Centre section of a sealed servo case, carrying gears, motor and sensor. Datum: middle of the upper joint face, x toward the output, z up. It passes a 40.5x20.5 mm opening.

Along y=0:
- x=10.25: bearing 13x3.5, underside z=-6, 400 N; sensor 11.5x11.5x3 with corners R1.5, face z=-8.4, collar 4.5, M1.6 screws at y=±4.4; wheel Ø17.1 above z=0.6.
- x=-0.85: bush Ø4.2, flange seat z=-2.4, pin foot z=-4.1; wheel Ø15.3 above z=-2.15.
- x=-10.35: pin Ø1.5 from z=0; its gear rests at z=2, its wheel Ø15.46 hangs to z=-1.
- x=-9.45: motor 16x19, face z=-4.5, pilot Ø6, pinion Ø2.93 up to z=-1, six M1.6 threads on Ø10, 60° apart from +x.

Covers meet it at z=0 and z=-17.6: M2 screws at (±17.7, ±7.9), 0.6 mm O-rings. Upper cover's register: radius 8.75 about x=-10.25 to -0.85. Lower cover's lip: radius 8.7 about x=±9.9, 1.3 high. Board 1 mm thick, underside z=-16.1. IP67. 5,000 yearly.

One block must hold every axis true and lead the motor's heat outward, so I mill it from 6061-T6 and anodise it. All seats open toward one of the two joint faces and can be cut from there.

The bearing seat is 12.99 mm, for a light press. On the upper face a lip 2 mm high and 8.73 mm in radius enters the cover's register with 0.02 mm of play a side. It drops to 0.4 mm under the output wheel.

The short pin stands almost over the motor's pinion. A 5.6 mm boss carries it up to z = 2, and the pinion runs in a pocket below. The first wheel's recess has a 7.9 mm radius, which leaves 0.85 mm of wall beside the pin's seat.

The motor bore is 16.1 mm. Next to it the sensor bay is 0.7 mm smaller in radius than the board's pocket, and that step is the board's ledge. M2 threads are blind, 5.6 mm deep.

The model, in CadQuery:

```python
"""Middle case. Origin in the middle of the upper joint face."""

import math
import cadquery as cq

CASE_L, CASE_W, CASE_R = 40, 20, 1
MIDDLE_H = 17.6
TOP_H = 11.6
EDGE_BREAK = 0.1
LEAD_IN = 0.3
SCREW_X = 35.4
SCREW_Y = 15.8
SCREW_D = 2
SCREW_PITCH = 0.4
CASE_THREAD_L = 5.6
CASE_DRILL_L = 7.4
OUTPUT_X = 10.25
CENTRE_X = OUTPUT_X - 11.1
END_X = CENTRE_X - 9.5
MOTOR_X = CENTRE_X - 8.6
REGISTER_R = 8.75
DECK_LIP_R, DECK_LIP_H, RING_LIP_H = REGISTER_R - 0.02, 2, 0.4  # it lines the cover's seats up with the deck's; under the output wheel it only backs the ring
BOTTOM_LIP_H = 1.3
BOTTOM_OVAL_X = 9.9
REBATE_R = 9.48
REBATE_H = 0.48
PIN_PRESS = 0.01
FIRST_Z = -2.2
END_PIN_D = 1.5
BEARING_OUTSIDE = 13  # 686, open
LOWER_BEARING_Z = -6
BEARING_PRESS = 0.01
LOWER_SEAT_D = BEARING_OUTSIDE - BEARING_PRESS
DECK_BUSH_SEAT = 4.2
FLANGE_T = 0.2
REAM_STOCK = 0.1
SEAT_RELIEF_D = 10.6
WHEEL_RECESS_R, FIRST_FLOOR, SECOND_FLOOR = 7.9, FIRST_Z - FLANGE_T, -1.25
PIN_BOSS_D, END_SEAT_Z, CENTRE_PIN_Z = 5.6, 0, -4.1  # the boss is as high as the lip; the centre pin stands on the floor of its seat
JIG_DRILL_ANGLE = 118
DECK_RELIEF_H = 0.3  # under the lower bearing's inner ring
DECK_UNDER, PILOT_DEPTH, PINION_POCKET_D, PINION_POCKET_TOP = -4.5, 1.1, 3.5, -0.75
BAY_R, BAY_START, BAY_CORNER, BAY_TOP = 8.05, -0.3, 3.2, -8.4
REGISTER_DEPTH, BOARD_POCKET_START, BOARD_CORNER = BOTTOM_LIP_H + 0.2, -1.8, 1.6
SMALL_SCREW_D = 1.6
SMALL_HOLE = 1.8
MOTOR_SCREW_SEAT_D = 3.3
MOTOR_SCREW_Z = -2.9
MOTOR_D = 16
MOTOR_PLAY = 0.1
PILOT_D = 6
MOTOR_CIRCLE = 10
MOTOR_SCREW_ANGLE = 120
SENSOR_COLLAR_D = 4.5
SENSOR_SCREW_Y = 4.4
BOARD_T = 1


def polar(radius, degrees, x=0):
    return x + radius * math.cos(math.radians(degrees)), radius * math.sin(math.radians(degrees))


CORNERS = [(i * SCREW_X / 2, j * SCREW_Y / 2) for i in (-1, 1) for j in (-1, 1)]
MOTOR_SCREWS = [polar(MOTOR_CIRCLE / 2, k * MOTOR_SCREW_ANGLE, MOTOR_X) for k in (-1, 1)]
SENSOR_SCREWS = [(OUTPUT_X, k * SENSOR_SCREW_Y) for k in (-1, 1)]


def level(z, x=0):
    return cq.Workplane("XY", origin=(x, 0, z))


def cylinder(radius, height, x, z):
    """A cylinder that stands on z, or hangs from it if the height is negative."""
    return level(z, x).circle(radius).extrude(height)


def rim(part, z, d, x=0, y=0):
    """The circular edge of diameter d about (x, y) at height z."""
    centre = cq.Vector(x, y, z)
    return part.edges("%CIRCLE").filter(lambda e: abs(2 * e.radius() - d) < 1e-4 and (e.arcCenter() - centre).Length < 1e-4)


def oval(radius, start, end, z=0):
    """Two half circles about x = start and x = end, joined."""
    return level(z, (start + end) / 2).slot2D(end - start + 2 * radius, 2 * radius)


def upper_oval(radius):
    """The outline of the upper joint's seal."""
    return oval(radius, -OUTPUT_X, OUTPUT_X)


def lower_oval(radius):
    """The outline of the lower joint."""
    return oval(radius, -BOTTOM_OVAL_X, BOTTOM_OVAL_X, -MIDDLE_H)


def register(radius):
    """The outline that locates the top cover, round the three compound gears."""
    return oval(radius, -OUTPUT_X, CENTRE_X)


def bay(radius, start, corner):
    """The output end of the lower oval, cut off square at x = start."""
    return (
        level(-MIDDLE_H)
        .moveTo(start, radius - corner)
        .lineTo(start, corner - radius)
        .tangentArcPoint((start + corner, -radius), relative=False)
        .lineTo(BOTTOM_OVAL_X, -radius)
        .threePointArc((BOTTOM_OVAL_X + radius, 0), (BOTTOM_OVAL_X, radius))
        .lineTo(start + corner, radius)
        .tangentArcPoint((start, radius - corner), relative=False)
        .close()
    )


def turned(profile):
    """A half section from (diameter, z) corners, revolved about z."""
    return cq.Workplane("XZ").polyline([(d / 2, z) for d, z in profile]).close().revolve(360, (0, 0), (0, 1))


def drill_point(d, angle=140):
    return d / 2 / math.tan(math.radians(angle / 2))


def tapped_hole(d, pitch, thread_l, drill_l):
    """A blind tapped hole, from z = 0 down."""
    core = d - pitch
    return turned([(0, 0), (d, 0), (d, -thread_l), (core, -thread_l), (core, -drill_l), (0, -drill_l - drill_point(core))])


def underside_pockets():
    """Outline and depth of each pocket in the middle case's underside."""
    motor_bore = level(-MIDDLE_H, MOTOR_X).circle((MOTOR_D + MOTOR_PLAY) / 2)
    return [(lower_oval(REBATE_R), REBATE_H), (lower_oval(REGISTER_R), REGISTER_DEPTH), (bay(REGISTER_R, BOARD_POCKET_START, BOARD_CORNER), REGISTER_DEPTH + BOARD_T),
            (bay(BAY_R, BAY_START, BAY_CORNER), MIDDLE_H + BAY_TOP), (motor_bore, MIDDLE_H + DECK_UNDER)]


pin_seat, pin_pilot = END_PIN_D - PIN_PRESS, END_PIN_D - REAM_STOCK
case = (
    cq.Workplane("XY")
    .rect(CASE_L, CASE_W)
    .extrude(-MIDDLE_H)
    .edges("|Z")
    .fillet(CASE_R)
    .faces("<Z or >Z")
    .edges()
    .chamfer(EDGE_BREAK)
)

# lips, and recesses for the wheels
case = case.union(upper_oval(DECK_LIP_R).extrude(RING_LIP_H)).union(register(DECK_LIP_R).extrude(DECK_LIP_H))
case = case.faces(">Z").edges().chamfer(LEAD_IN)
case = (
    case.cut(cylinder(REGISTER_R, TOP_H, OUTPUT_X, RING_LIP_H))
    .cut(cylinder(WHEEL_RECESS_R, TOP_H, END_X, SECOND_FLOOR))
    .union(cylinder(PIN_BOSS_D / 2, DECK_LIP_H - SECOND_FLOOR, END_X, SECOND_FLOOR))
    .cut(cylinder(WHEEL_RECESS_R, TOP_H, CENTRE_X, FIRST_FLOOR))
    .cut(cylinder(WHEEL_RECESS_R, TOP_H, OUTPUT_X, FIRST_FLOOR))
)

# seats of the bush, the end pin and the lower bearing
pin_point = turned([(0, 0), (pin_pilot, 0), (0, -drill_point(pin_pilot, JIG_DRILL_ANGLE))])
case = (
    case.cut(cylinder(DECK_BUSH_SEAT / 2, TOP_H, CENTRE_X, CENTRE_PIN_Z))
    .cut(cylinder(pin_seat / 2, TOP_H, END_X, END_SEAT_Z))
    .cut(pin_point.translate((END_X, 0, END_SEAT_Z)))
    .cut(cylinder(LOWER_SEAT_D / 2, TOP_H, OUTPUT_X, LOWER_BEARING_Z))
    .cut(cylinder(SEAT_RELIEF_D / 2, -DECK_RELIEF_H, OUTPUT_X, LOWER_BEARING_Z))
    .cut(cylinder(SENSOR_COLLAR_D / 2, BAY_TOP - LOWER_BEARING_Z, OUTPUT_X, LOWER_BEARING_Z))
)
case = rim(case, FIRST_FLOOR, DECK_BUSH_SEAT, CENTRE_X).add(rim(case, DECK_LIP_H, pin_seat, END_X)).chamfer(EDGE_BREAK)
case = rim(case, FIRST_FLOOR, LOWER_SEAT_D, OUTPUT_X).chamfer(LEAD_IN)

# register, board ledge, sensor bay and motor bore
for outline, depth in underside_pockets():
    case = case.cut(outline.extrude(depth))
case = (
    case.cut(cylinder(PILOT_D / 2, PILOT_DEPTH, MOTOR_X, DECK_UNDER))
    .cut(cylinder(PINION_POCKET_D / 2, PINION_POCKET_TOP - DECK_UNDER, MOTOR_X, DECK_UNDER))
)
case = rim(case, DECK_UNDER, PILOT_D, MOTOR_X).add(rim(case, BAY_TOP, SENSOR_COLLAR_D, OUTPUT_X)).chamfer(LEAD_IN)

# screw holes
case = (
    case.copyWorkplane(level(SECOND_FLOOR))
    .pushPoints(MOTOR_SCREWS)
    .cboreHole(SMALL_HOLE, MOTOR_SCREW_SEAT_D, SECOND_FLOOR - MOTOR_SCREW_Z, SECOND_FLOOR - DECK_UNDER)
)
case = case.cut(level(0).pushPoints(SENSOR_SCREWS).circle(SMALL_SCREW_D / 2).extrude(BAY_TOP))
hole = tapped_hole(SCREW_D, SCREW_PITCH, CASE_THREAD_L, CASE_DRILL_L)
for x, y in CORNERS:
    case = case.cut(hole.translate((x, y, 0))).cut(hole.mirror("XY").translate((x, y, -MIDDLE_H)))

result = case
```
